A servo motor is bolted to a gear reducer through this piece, which also encloses the clamp on the motor's shaft. Its front meets a 60 mm round housing with a 42 mm spigot 3.2 long; four M4 x 35 screws on a 53 circle, at 20 degrees and every 90 from there, must reach 8 mm into threads that start 15 in front of that joint. The motor sits 21 behind the joint, 60 square, with a 50 mm pilot 3 high and four M5 screws on a 70 circle at the corners, and reacts with 6.4 N m at peak; between 5 and 17 the clamp sweeps 39.8 mm, and its screw, 11 behind the joint and 11.5 to one side of the axis, is turned by a 4 mm hex key from one flat side, with dust kept out afterwards, on 3,000 units a year.

Sawn 60 mm square bar in 6061-T6 already has the motor's outline. Turning takes the corners to 79 mm and runs a 6 mm cone from the round housing out to them.

A 42 mm bore goes through. It fits the front spigot and leaves the clamp 1.1 mm all round. At the rear a recess of 50.015, 4 deep, centres the motor with 1 mm to spare under its pilot.

The M4 heads sit in counterbores 9 deep, 12 from the joint, so 35 - 12 - 15 = 8 mm of screw reaches the threads. The heads end 1 mm below the recess floor, clear of the pilot. The M5 threads are 12 long and blind.

A hex key of 4 is 4.6 over its corners, so a 7 mm hole in one flat gives it room. The hole stays plain, with a chamfered mouth, for a push-in plug. The piece is black anodised.

The model, in OpenSCAD:

```openscad
// Motor adapter.

$fn = 96;

FEMALE_PLAY = 0.015;
EDGE = 0.3;
LEAD = 0.5;
DRILL_POINT = 140;
FRAME = 60;
CORNER_D = 79;
PILOT_D = 50;
MOUNT_CIRCLE = 70;
MOUNT_ANGLES = [45:90:315];
OUTPUT_L = 21;
RING_L = 22;
INPUT_L = 15;
ADAPTER_L = 21;
CONE_L = 6;
CAVITY_D = 42;
RECESS_L = 4;
INPUT_AT = OUTPUT_L + RING_L;
ADAPTER_AT = INPUT_AT + INPUT_L;
MOTOR_AT = ADAPTER_AT + ADAPTER_L;
M4_CLEAR = 4.5;
M4_SINK = 7.5;
M5 = 5;
M5_CORE = 4.2;
THREAD_L = 12;
CORE_L = 15;
SCREW_CIRCLE = 53;
REAR_ANGLES = [20:90:290];
REAR_SINK_L = 9;
GEARS_AT = 30;
PLANET_W = 10;
SUN_AT = GEARS_AT - PLANET_W / 2 - LEAD;
HUB_L = MOTOR_AT - RECESS_L - SUN_AT;
COLLAR_W = 12;
CLAMP_OFFSET = 11.5;
ACCESS_D = 7;
CLAMP_AT = SUN_AT + HUB_L - COLLAR_W / 2;
eps = 0.01;

function point_length(d, angle = DRILL_POINT) = d / 2 / tan(angle / 2);

function toward(here, there, l) = here + l * (there - here) / norm(there - here);

// The (radius, z) points of a turned outline, from (diameter, z) corners;
// a corner's third number chamfers it.
function contour(corners) =
    let (n = len(corners), spots = [for (c = corners) [c[0] / 2, c[1]]])
    [for (i = [0:n - 1])
        each len(corners[i]) > 2
            ? [for (p = [spots[(i + n - 1) % n], spots[(i + 1) % n]]) toward(spots[i], p, corners[i][2])]
            : [spots[i]]];

// An outline revolved about z.
module turned(corners) {
    rotate_extrude() polygon(contour(corners));
}

// A blind thread and its drilled core, from z = 0 down.
module tapped_hole(d, core) {
    turned([[0, eps], [d, eps], [d, -THREAD_L], [core, -THREAD_L], [core, -CORE_L],
            [0, -CORE_L - point_length(core)]]);
}

// A through hole with a counterbore, from z = 0 down.
module counter_bore_hole(d, sink_d, sink_l) {
    translate([0, 0, -ADAPTER_L - eps]) cylinder(d = d, h = ADAPTER_L + 2 * eps);
    translate([0, 0, -sink_l]) cylinder(d = sink_d, h = sink_l + eps);
}

// A hole with a chamfered mouth, from z = 0 down.
module counter_sink_hole(d, edge, l) {
    turned([[0, eps], [d + 2 * (edge + eps), eps], [d, -edge], [d, -l], [0, -l]]);
}

module bolt_circle(d, angles, z) {
    for (angle = angles)
        translate([d / 2 * cos(angle), d / 2 * sin(angle), z]) children();
}

module adapter() {
    floor_z = ADAPTER_L - RECESS_L;
    difference() {
        intersection() {
            turned([
                [CAVITY_D, 0, EDGE], [FRAME - 2 * EDGE, 0], [CORNER_D, CONE_L], [CORNER_D, ADAPTER_L, EDGE],
                [PILOT_D + FEMALE_PLAY, ADAPTER_L, LEAD], [PILOT_D + FEMALE_PLAY, floor_z],
                [CAVITY_D, floor_z, EDGE]
            ], $fn = 192);
            cube([FRAME, FRAME, 3 * ADAPTER_L], center = true);
        }
        bolt_circle(MOUNT_CIRCLE, MOUNT_ANGLES, ADAPTER_L)
            tapped_hole(M5, M5_CORE);
        bolt_circle(SCREW_CIRCLE, REAR_ANGLES, ADAPTER_L)
            counter_bore_hole(M4_CLEAR, M4_SINK, REAR_SINK_L);
        translate([CLAMP_OFFSET, FRAME / 2, CLAMP_AT - ADAPTER_AT]) rotate([-90, 0, 0])
            counter_sink_hole(ACCESS_D, EDGE, FRAME / 2);
    }
}

adapter();
```
